Each battery cartridge of a power cabinet connects through two pins, which slide into sprung contacts as it is pushed home. Design the pin.

Datum: the floor of the plastic cell in which it stands (z towards the mouth).

- Floor: 3 mm thick, with a hole of 3.92 mm. The pin is pressed in from the mouth's side.
- Behind the floor lies a board 1.6 mm thick, with 3.8 mm holes, to which the pin is soldered.
- Contact: four fingers whose beads close to 3.8 mm. Its mouth comes to z 4.5, and 2 mm nearer at full overtravel; its bore narrows from 4.3 to 3.8 mm at z 14, also 2 mm nearer then, and ends 3.5 mm further on.
- The plastic tube round the contact has a 6.5 mm mouth and can touch the floor.
- For finger safety the tip may not pass z 13.
- Current: 55 A shared by as few as two battery rows, so 28 A.
- It must stand repeated plugging. 32,000 a year.

Pushing a cartridge home drives the pin backwards, so a collar takes that force on the cell's floor. It is 5.6 mm across and 0.8 mm thick, and so fits inside the tube's 6.5 mm mouth when the tube comes right down. On withdrawal the soldered board holds the pin from behind.

The shank is 4 mm thick, 0.2 mm more than the gap between the beads, which keeps the fingers sprung. Its tip ends at z 13, the limit, and lies 13 − 4.5 = 8.5 mm inside the contact. A taper of 1.5 mm at the tip spreads the fingers gently, and at full overtravel lets it enter the bore's narrow end.

The seat is a 4 mm press fit in the 3.92 mm hole, knurled to grip the plastic. Behind it a 3.6 mm tail passes through the board with 0.1 mm of play all round, for the solder. Apart from the tip this is the thinnest section, and it carries 28 / 10.2 = 2.7 A/mm².

C360 brass cuts fast and cleanly, which matters at 32,000 a year; the pin is turned from both ends. Silver plating keeps the sliding contact's resistance low.

The model, in CadQuery:

```python
"""Plug pin. The cell's floor, the brief's datum, lies at z = -10 here."""

import cadquery as cq

PLUG_L = 18
PLUG_TAIL = 13
PIN_D = 4
CELL_FLOOR = -10
PIN_RECESS = 15
PIN_SEAT = (-PLUG_TAIL, CELL_FLOOR)
PIN_TAIL_D = 3.6


def pin_profile():
    """(radius, z) from the solder tail over seat and collar to the tip."""
    r, tail, (start, end), tip = PIN_D / 2, PIN_TAIL_D / 2, PIN_SEAT, PLUG_L - PIN_RECESS
    return [(tail, start - 4), (tail, start), (r, start + 0.4), (r, end), (r + 0.8, end), (r + 0.8, end + 0.8), (r, end + 0.8), (r, tip - 1.5), (r - 0.8, tip)]


profile = pin_profile()
pin = (
    cq.Workplane("XZ")
    .polyline([(0, profile[0][1]), *profile, (0, profile[-1][1])])
    .close()
    .revolve(360, (0, 0), (0, 1))
)

result = pin
```
